A robot's rack lift has two crank shafts, with a crank and a ball bearing near each end. This part keeps the two apart, and also catches the lift if its position switches fail.

- Shaft journal: 25 mm.
- Gap to fill between the crank's face and the inner ring of a 6205 bearing: 29 mm. The crank's face begins 31 mm across, outside its bore, and an 8 mm keyway cuts it once. A screw in the shaft's end clamps the stack with up to 25 kN.
- A flat steel bar, 15 mm wide, moves over the part, square to the shaft. At the end of the working stroke its underside is 20.3 mm from the shaft's axis. It must land after 2 to 4 mm more, with up to 5 kN.
- The shaft is lowered into the chassis with these parts on it, through slots 37 mm wide.
- Quantity: 4,000 a year, four to a robot.

Two jobs meet in one plain ring. As a spacer, it needs square ends and a length of 29 mm. As a stop, it needs the right outside diameter: 34.5 mm lets the bar travel 20.3 − 17.25 = 3 mm past its working end before it lands, and still passes the 37 mm slot.

The bore is 25.2 mm, so the ring slides over the journal without scraping it. At the crank it bears only outside the 31 mm, on about 136 mm². Clamped with 25 kN, that end sees 184 MPa, still under the 225 MPa at which mild steel S235 yields in bar over 16 mm thick.

The landing is harder on it. A flat bar on a round makes a line contact, and 5 kN over 15 mm can press a small flat into soft steel. I accept that, since the switches normally stop the lift first and the ring can be turned or replaced.

It is turned and bored from bar, its edges broken by 0.3 mm, then tumbled and zinc plated.

The part in CadQuery (millimetres):

```python
"""Shaft spacer."""

import cadquery as cq

SIDE_Y = 192
CRANK_Y = 140
CRANK_T = 24
JOURNAL_D = 25
SPACER_D = 34.5

BEARING_Y = SIDE_Y + 1
SPACER_L = BEARING_Y - CRANK_Y - CRANK_T

body = (
    cq.Workplane("XY")
    .circle(SPACER_D / 2)
    .circle((JOURNAL_D + 0.2) / 2)
    .extrude(SPACER_L)
    .faces("|Z")
    .edges()
    .chamfer(0.3)
)

result = body
```
